All cables and the purge air of a painting robot enter its base through one window. This part closes the window and carries the fittings. Datum: window centre, seen from outside, x right, y up, in mm.

- Window 246 × 72. The machined face round it is about 292 wide and reaches 60 above the centre.
- M6 threads in that face at (±134, ±47) and (±45, ±47). A sponge gasket lies between, with spacers that hold a 1.3 gap.
- Cable glands in line with sockets inside: M32 at (103, −12), M25 at (64, 16), M20 at (32, −16). Their pitch is 1.5, and they need five full turns of thread.
- Also to carry: an M10 gland, an M20 air regulator, an M10 pressure switch, an M6 earth screw on each side, and a 40 × 58 circuit board on four M3 posts, 31 × 49 apart.
- Inside is held at least 500 Pa above the booth. Solvent vapour outside; cables get tugged.
- 400 a year.

The glands settle the thickness. At 1.5 pitch, 8 mm gives 5.3 turns; 6 mm would give only four. Mild steel holds these threads, takes the cable pull and, zinc plated, gives the earth screws a conducting seat.

The outline is 290 × 116, which overlaps the window by 22 mm all round. That covers the gasket and the eight screws, which pass through 6.6 mm holes.

The three large glands keep their places in line with the sockets. The board takes the free left end, centred at x = −99. Regulator and pressure switch sit between, at (−22, 4) and (−58, −14), where their bodies clear each other and the window's edge.

The laser cuts the blank. The ports are then drilled and tapped, because their threads must seal and hold. Parallel threads leak on their own, so screws, posts and fittings go in with a sealing compound. Tumbling takes off the burrs before plating, so no sharp edge meets a cable or a hand.

CAD program (FreeCAD, mm):

```python
"""Entry plate."""

import FreeCAD as App
import Part
from FreeCAD import Vector

EDGE = 0.5  # cutters start so far above the face
CLEAR = {6: 6.6}


def both_x(*points):
    return [(side * x, y) for x, y in points for side in ((1, -1) if x else (1,))]


def both_y(*points):
    return [(x, side * y) for x, y in points for side in ((1, -1) if y else (1,))]


def oblong(length, width, corner, thick):
    block = Part.makeBox(length, width, thick, Vector(-length / 2, -width / 2, 0))
    upright = [e for e in block.Edges if e.BoundBox.ZLength > thick / 2]
    return block.makeFillet(corner, upright)


def machine(piece, *features):
    """Cuts holes into the piece that is being built."""
    cutters = [
        Part.makeCylinder(d / 2, ENTRY_PLATE + 2 * EDGE, Vector(x, y, -EDGE))
        for points, d in features
        for x, y in points
    ]
    return piece.cut(cutters)


ENTRY_WIDE, ENTRY_HIGH, ENTRY_PLATE = 290, 116, 8
ENTRY_SCREWS = (both_x(*both_y((134, 47), (45, 47))), CLEAR[6])

MAIN_PORT, POWER_PORT, SIGNAL_PORT, LOOP_PORT, EARTH_PORT, AIR_PORT, SWITCH_PORT, BOND_PORT = (([point], d) for point, d in (
    ((103, -12), 32), ((64, 16), 25), ((32, -16), 20), ((-2, -26), 10), ((22, 24), 6), ((-22, 4), 20), ((-58, -14), 10), ((-56, 24), 6)))
BOARD_X = -99
BOARD_HOLES = both_x(*both_y((15.5, 24.5)))
BOARD_POSTS = ([(BOARD_X + x, y) for x, y in BOARD_HOLES], 3)
ENTRY_PORTS = [MAIN_PORT, POWER_PORT, SIGNAL_PORT, LOOP_PORT, EARTH_PORT, AIR_PORT, SWITCH_PORT, BOND_PORT, BOARD_POSTS]

plate = oblong(ENTRY_WIDE, ENTRY_HIGH, 6, ENTRY_PLATE)
plate = machine(plate, ENTRY_SCREWS, *ENTRY_PORTS)

result = plate
Part.show(result)
```
